- One finger moves this piece 6 mm to the right to free the left end of a rack cover; springs return it.
- Datum: centre of the cover's front face; x right, y up, depth backwards.
- Ear: inner face at x = −221.5, two 7 mm square slots at y = ±36.3 starting at depth 17. The piece must snap in by itself, even 2 mm high or low.
- Finger window: x = −209.3 to −182, y within ±36.5, narrowing at 26 degrees from x = −194.5 to ±30.4 at the right edge.
- Housing: side walls at y = ±39.6, closing in at 26 degrees from x = −189.6, guide legs at ±15.3, floor front at depth 8.1, end stops at x = −219.5 (only from depth 8.1 to 16.2) and −175.5. The floor is open from x = −210.9 to −175.5 and, 7.6 mm wide at y = 0, on to −156.1. Two pockets, y = ±32.6 to ±39.6, run from the left stops into the floor's opening; their seats, at depth 23.5 from x = −219.3 to −214.6, take the pull. The cover's back is at depth 1.2.
- Two springs, 5 mm diameter, 18 mm long as fitted, y = ±14, depth 4.7, far ends at x = −146.9.
- Lock cam: tip at x = −162.2, depth 12.2 to 14.2.
- Loads: 75 N pull at each ear slot; 100 N in the release direction when locked.
- 50,000 a year.

Two slots and one finger call for a single moulding: a 60 mm high bar in the window, and arms that run above and below it to a bolt each. PBT-GF30 keeps it stiff when the bar is forced against the cam.

The bolts reach x = −225.5, about 3.9 mm into the ear, and 6 mm of travel clears them. Their front faces are square, so a pull cannot move them. The backs ramp at 45 degrees to snap in. The sides taper 2 mm each to find the slots.

A nose 7 mm wide stops about 0.3 mm from the cam. A 30 mm wide plate runs between the legs with 0.3 mm a side, and has a cup 2.5 mm deep for each spring. A flat 5 mm wide on each arm's end lands on the stop.

Bar and nose are cored from behind to even the walls. The inner corners between bar and arms, where melt fronts meet, have a 1.2 mm radius.

The model, in FreeCAD:

```python
"""Slider. Release bar, two arms round the window with a bolt on each, the nose that the cam blocks,
and a plate that runs between shell and housing, with a cup for each spring.
Z = 0 is the cover's front face, and depth runs to -Z."""

from math import degrees, radians, tan
import FreeCAD as App
import Part
from FreeCAD import Vector

LENGTH = 442
HEIGHT = 87
SHEET = 1.2
FLARE = 26
RISE = tan(radians(FLARE))
WINDOW_KNEE = 194.5
WINDOW_HALF = 36.5
LOCK_X = -146.7
CAM_R = 15.5
STANDOFF_L = 9.7
SCREW_ROOM = 8.4
WALL, RIB, FLOOR_T, DRAFT, PLAY, ROOT_R = 1.8, 1.5, 2.8, 0.5, 0.3, 0.5
FLOOR_BACK = -SHEET - STANDOFF_L
FLOOR = FLOOR_BACK + FLOOR_T
TRAY_END = 220.8
TRAY_HALF = 41.4
END_SCREW_X = 214.5
INNER_SCREW_Y = 21
CATCH = -17.2  # front face of bolts
BAR_X, BAR_BACK, BAR_HALF, HORN = -188.5, -181.5, 30, 1.1  # a horn at each end keeps the finger on the bar
NOSE_W, NOSE_GAP = 7, 0.2  # the draft adds 0.1 to the gap at the cam
NOSE_X = LOCK_X - CAM_R - NOSE_GAP
WAIST = INNER_SCREW_Y - SCREW_ROOM / 2 - RIB - PLAY  # runs between the housing's inner legs
ARM_W = 2
ARM_Y = TRAY_HALF - WALL - PLAY - ARM_W
CROTCH, CROTCH_R = 2, 1.2  # round corner between bar and arm, where the melt's fronts meet
BOLT_W, BOLT_REACH, BOLT_LAND, RAMP = 6, 4.5, 0.5, 5.5  # fit the left ear's slots; the ramp runs on into the housing
BOLT_TAPER, BOLT_TAPER_L = 2, 3.5  # each side, so that a bolt finds its slot when the bezel comes in low or high
BOLT_Y, BOLT_TIP, BOLT_BACK = ARM_Y + ARM_W - BOLT_W / 2, -LENGTH / 2 - BOLT_REACH, CATCH - BOLT_LAND - RAMP
BRIDGE = 1.2  # thickness of the housing's bridge in front of each bolt, which stops the slider at rest
BRIDGE_GAP = 1  # the bolts' tips leave the bridges at full stroke, and clear them on the way back wherever the slider rides
BRIDGE_BACK = CATCH + BRIDGE_GAP
HEEL_X = BRIDGE - TRAY_END + (FLOOR - BRIDGE_BACK) * tan(radians(DRAFT))
HEEL = [(HEEL_X + 2, 0), (HEEL_X + PLAY, CATCH)]  # (x, z) of the arms' ends, which lean clear of the shell's bend
BUFFER_W = 5
SLIDER_FRONT, SLIDER_PARTING = -SHEET - PLAY, (FLOOR - SHEET) / 2
SPRING_Y = 14
SPRING_D = 5
CUP_L = 2.5
POCKET_W = SPRING_D + 2 * PLAY
SPRING_X = NOSE_X - CUP_L


def both_sides(upper):
    """An outline from its upper half, anticlockwise."""
    upper = upper if upper[0][0] > upper[-1][0] else upper[::-1]
    return upper + [(x, -y) for x, y in reversed(upper)]


def drafted(corners, start, end, crotch=None):
    """An outline with round corners, rounder at x = crotch, which narrows by the draft from one depth to the other."""
    up = Vector(0, 0, 1)
    points = [Vector(x, y, 0) for x, y in corners]
    levels = sorted([(start, 0), (end, abs(end - start) * tan(radians(DRAFT)))])  # (z, inset), lower one first
    lower, upper = rings = ([], [])
    faces = []

    # a cone at each corner
    for i, point in enumerate(points):
        along = (point - points[i - 1]).normalize()
        onward = (points[(i + 1) % len(points)] - point).normalize()
        n0, n1 = along.cross(up), onward.cross(up)  # outward
        middle = (n0 + n1).normalize()
        turn = along.cross(onward)
        radius = CROTCH_R if corners[i][0] == crotch else ROOT_R
        if turn.z < 0:
            radius = -radius  # hollow corner
        centre = point - middle * (radius / middle.dot(n0))
        for ring, (z, inset) in zip(rings, levels):
            ring.append([centre + up * z + n * (radius - inset) for n in (n0, middle, n1)])
        side = Part.LineSegment(lower[i][0], upper[i][0]).toShape()
        faces.append(side.revolve(centre, turn, degrees(along.getAngle(onward))))

    # flat walls between the corners
    for i in range(len(points)):
        wall = [lower[i - 1][2], lower[i][0], upper[i][0], upper[i - 1][2]]
        faces.append(Part.Face(Part.makePolygon(wall + wall[:1])))

    # both ends
    for ring in rings:
        edges = []
        for i, arc in enumerate(ring):
            edges += [Part.LineSegment(ring[i - 1][2], arc[0]).toShape(), Part.Arc(*arc).toShape()]
        faces.append(Part.Face(Part.Wire(edges)))
    return Part.Solid(Part.Shell(faces))


knee, mitre = -WINDOW_KNEE - (ARM_Y - WINDOW_HALF) / RISE, ARM_W * tan(radians(FLARE / 2))
inner, outer, crotch = BOLT_Y - BOLT_W / 2, ARM_Y + ARM_W, knee + (ARM_Y - BAR_HALF - CROTCH) / RISE
outline = both_sides([(BAR_X, BAR_HALF - 5.5), (BAR_X - HORN, BAR_HALF - 3), (BAR_X + 1, BAR_HALF),
                      (crotch, BAR_HALF), (crotch, BAR_HALF + CROTCH), (knee, ARM_Y), (-END_SCREW_X, ARM_Y), (-END_SCREW_X, inner),
                      (BOLT_TIP + BOLT_TAPER_L, inner), (BOLT_TIP, inner + BOLT_TAPER), (BOLT_TIP, outer - BOLT_TAPER),
                      (BOLT_TIP + BOLT_TAPER_L, outer), (knee + mitre, outer), (BAR_BACK, outer - (BAR_BACK - knee - mitre) * RISE),
                      (BAR_BACK, NOSE_W / 2), (NOSE_X, NOSE_W / 2)])
cup_in, cup_out = SPRING_Y - POCKET_W / 2, SPRING_Y + POCKET_W / 2
plate = both_sides([(BAR_BACK - WALL, WAIST), (SPRING_X - WALL, WAIST), (SPRING_X - WALL, cup_out + RIB), (NOSE_X, cup_out + RIB),
                    (NOSE_X, cup_out), (SPRING_X, cup_out), (SPRING_X, cup_in), (NOSE_X, cup_in)])
in_bar, in_nose = (BAR_X + WALL, BAR_BACK - WALL), (WALL - NOSE_W / 2, NOSE_W / 2 - WALL)
cores = [(in_bar, (NOSE_W / 2, WAIST - WALL)), (in_bar, (WAIST, BAR_HALF - WALL)),
         ((BAR_BACK + PLAY, SPRING_X - WALL), (NOSE_W / 2 + PLAY, WAIST - WALL))]
cores += [(x, (-y1, -y0)) for x, (y0, y1) in cores] + [(in_bar, in_nose), ((BAR_BACK, SPRING_X), in_nose)]

halves = []
for corners, back in ((outline, BOLT_BACK), (plate, FLOOR + PLAY)):
    halves.append(drafted(corners, SLIDER_PARTING, SLIDER_FRONT, crotch))
    halves.append(drafted(corners, SLIDER_PARTING, back, crotch))
slider = halves[0]
for half in halves[1:]:
    slider = slider.fuse(half)

# bolts: square catch in front, ramp behind; only they are deeper than the bar
profile = [(0, 0), *HEEL, (BOLT_TIP, CATCH), (BOLT_TIP, CATCH - BOLT_LAND),
           (BOLT_TIP + RAMP, BOLT_BACK), (-END_SCREW_X, BOLT_BACK), (CATCH - BOLT_BACK - END_SCREW_X, CATCH), (0, CATCH), (0, 0)]
profile = Part.Face(Part.makePolygon([Vector(x, -HEIGHT, z) for x, z in profile]))
slider = slider.common(profile.extrude(Vector(0, 2 * HEIGHT, 0)))

buffer = drafted(both_sides([(HEEL_X + 2, BUFFER_W / 2), (HEEL_X, BUFFER_W / 2)]), CATCH, FLOOR)
for y in (BOLT_Y, -BOLT_Y):
    slider = slider.fuse(buffer.translated(Vector(0, y, 0)))

for (x0, x1), (y0, y1) in cores:  # cored from behind
    slider = slider.cut(drafted([(x0, y0), (x1, y0), (x1, y1), (x0, y1)], CATCH, SLIDER_FRONT - WALL))

result = slider.removeSplitter()
Part.show(result)
```
